Where a drone's 50.8 mm round arm tube, which is painted, leaves its two-part cast socket, narrow seams remain around the tube, and spray and dust would enter there. Two of them, 0.35 mm wide, run up 26 mm to each side of the tube's axis until they meet the castings' joint, 30 mm above it. A ring is wanted that covers them. The socket's end face is about 86 mm wide and 84 mm high, centred on the tube. It is not quite square to the tube: it stands out furthest at the castings' joint, and below that it leans back by 1° of draft. The ring slides along the tube from its inner end before the arm is laid in the socket, and carries no load beyond wind and a washing hose. It sees sun and pesticide; 20,000 are needed a year.

A thin cone with a bead of sealant is enough: wide at the socket to cover the seams next to the tube, narrow where it holds the tube. At the mouth it is 69 mm across, which stays inside the socket's end face, and over 28 mm it narrows to about 56 mm so that water runs off. It does not cover everything: the two upright seams end 40 mm from the tube's axis and the ring reaches 34.5 mm, so the top 7 mm of each stays bare. And as the socket's face leans back, a ring pushed against it still stands 1.1 mm off at the bottom. Once the socket is screwed shut, silicone sealant is therefore run round the ring's mouth and up both seams to the joint. Whoever takes an arm out cuts this bead, and runs a new one afterwards.

Only the outer 11 mm bears on the tube. There the bore's radius is 0.3 to 0.42 mm over the tube's nominal 25.4 mm, opening toward the socket so that the moulding core draws out. A painted tube needs that room: the paint adds 0.05 to 0.1 mm to the radius, the tube itself may be 0.05 mm over and the moulded bore 0.1 mm under, 0.25 mm in all. A bore only 0.05 mm over could thus be 0.2 mm too tight, and the ring would jam on its way. At 25.7 mm, the narrow end keeps 0.05 mm of play even then; the adhesive fills the rest. Behind that land the inside is hollowed, which keeps the wall near 2.5 mm at the mouth and avoids a thick, sinking section.

It is injection moulded in PA6-GF30. With no load to speak of, adhesive on the tube holds it, so it needs no screws or clips. Being a plain ring, it fits every arm in any rotation.

The part in build123d (millimetres):

```python
"""Arm collar."""

import math
from build123d import *

TUBE_D = 50.8
COLLAR_L = 28
X, Y, Z = Vector(1, 0, 0), Vector(0, 1, 0), Vector(0, 0, 1)
SIDE = Plane((0, 0, 0), x_dir=X, z_dir=-Y)  # sketch in x and z


def outline(corners, z=0, inset=0):
    """A closed wire through corners (x, y) or (x, y, radius), moved inward by inset."""
    if sum(a[0] * b[1] - a[1] * b[0] for a, b in zip(corners, [*corners[1:], corners[0]])) < 0:
        corners = corners[::-1]
    points, runs = [Vector(c[0], c[1], z) for c in corners], []
    for k, corner in enumerate(corners):
        into, out = (points[k] - points[k - 1]).normalized(), (points[(k + 1) % len(points)] - points[k]).normalized()
        at = points[k] + Z.cross(into + out) * (inset / (1 + into.dot(out)))
        if len(corner) == 2 or not corner[2]:
            runs.append([at])
            continue
        r = max(corner[2] - math.copysign(1, into.cross(out).Z) * inset, 0.4)
        half = math.acos(into.dot(out)) / 2
        runs.append([at - into * r * math.tan(half), at + (out - into).normalized() * r * (1 / math.cos(half) - 1), at + out * r * math.tan(half)])
    edges = []
    for run, following in zip(runs, [*runs[1:], runs[0]]):
        if len(run) == 3:
            edges.append(Edge.make_three_point_arc(*run))
        if (run[-1] - following[0]).length > 1e-6:
            edges.append(Edge.make_line(run[-1], following[0]))
    return Wire(edges)


def turned(profile, on=Plane.XY, at=(0, 0)):
    """A profile of (r, z) corners revolved about z."""
    return on.location * Pos(*at) * Solid.revolve(SIDE.location * Face(outline(profile)), 360, Axis.Z)


bore = TUBE_D / 2 + 0.3  # slides over the tube's paint
with BuildPart() as collar:
    add(turned([(bore + 0.12, 17), (bore + 1.8, 17), (bore + 2, 23.2), (31.6, 14.2), (32, 0), (34.5, 0), (34.2, 15, 2), (bore + 2.5, COLLAR_L, 1), (bore, COLLAR_L)]))

result = collar.part
```
